- Carries the inner end of a drive wheel's fixed axle in a tug's wall, and clamps the wheel's bearing.
- Datum: the wall's outer face, towards the foot well. The wall is 3 mm thick, and its hole for this part is 27.3 mm.
- Axle: 20 mm, its end 8 mm in from the datum and tapped M10.
- Bearing: inner ring 20 mm bore, 27 mm outside; its near face is 38 mm in.
- The wheel is lifted in from below with its axle, so this part must enter afterwards from the foot well, through the wall.
- Radial load: 700 N, from wheel and chain.
- Feet move past it, so it should stand out only a few millimetres.
- Splash water; 40 a year.

An axle as long as its bay could not be lifted in, so the missing length comes through the wall afterwards. I turn a cup, 27 mm outside and 40 mm long. Its bore of 20.25 mm slides over the axle's end, and its rim meets the bearing's inner ring across nearly the ring's full width.

The cup's floor is 5 mm thick, with an 11 mm hole for the M10 bolt. It stands 2 mm proud of the wall, which leaves 5 mm between floor and axle end. The bolt therefore pulls the cup against the ring and never bottoms on the axle.

In the 3 mm wall, 700 N presses with 700 / (27 × 3) = 9 MPa. Free-cutting steel suits a plain piece that is drilled, counterbored and parted off the bar. Zinc keeps it from rusting in the wall.

The part in CadQuery (millimetres):

```python
"""Drive spacer. z = 0 is its end in the foot well, 2 mm outside the wall's outer face; z points to the bearing."""

import cadquery as cq

CLEAR = {3: 3.4, 4: 4.5, 5: 5.5, 6: 6.6, 8: 9.0, 10: 11.0, 12: 13.0}
INNER_X = 200
HUB_X = 238
CUP_FLOOR = 5
CUP_PROUD = 2

CUP_X = INNER_X - CUP_PROUD
CUP_D = (27, 21)


def cup(bolt, bore, d, length):
    """It carries the axle in the inner wall, and its bolt clamps the bearings' inner rings."""
    return (
        cq.Workplane("XY")
        .circle(d / 2)
        .extrude(length)
        .faces("<Z or >Z")
        .edges()
        .chamfer(0.3)
        .faces(">Z")
        .workplane(origin=(0, 0, length))
        .cboreHole(CLEAR[bolt], bore, length - CUP_FLOOR)
    )


result = cup(10, 20.25, CUP_D[0], HUB_X - CUP_X)
```
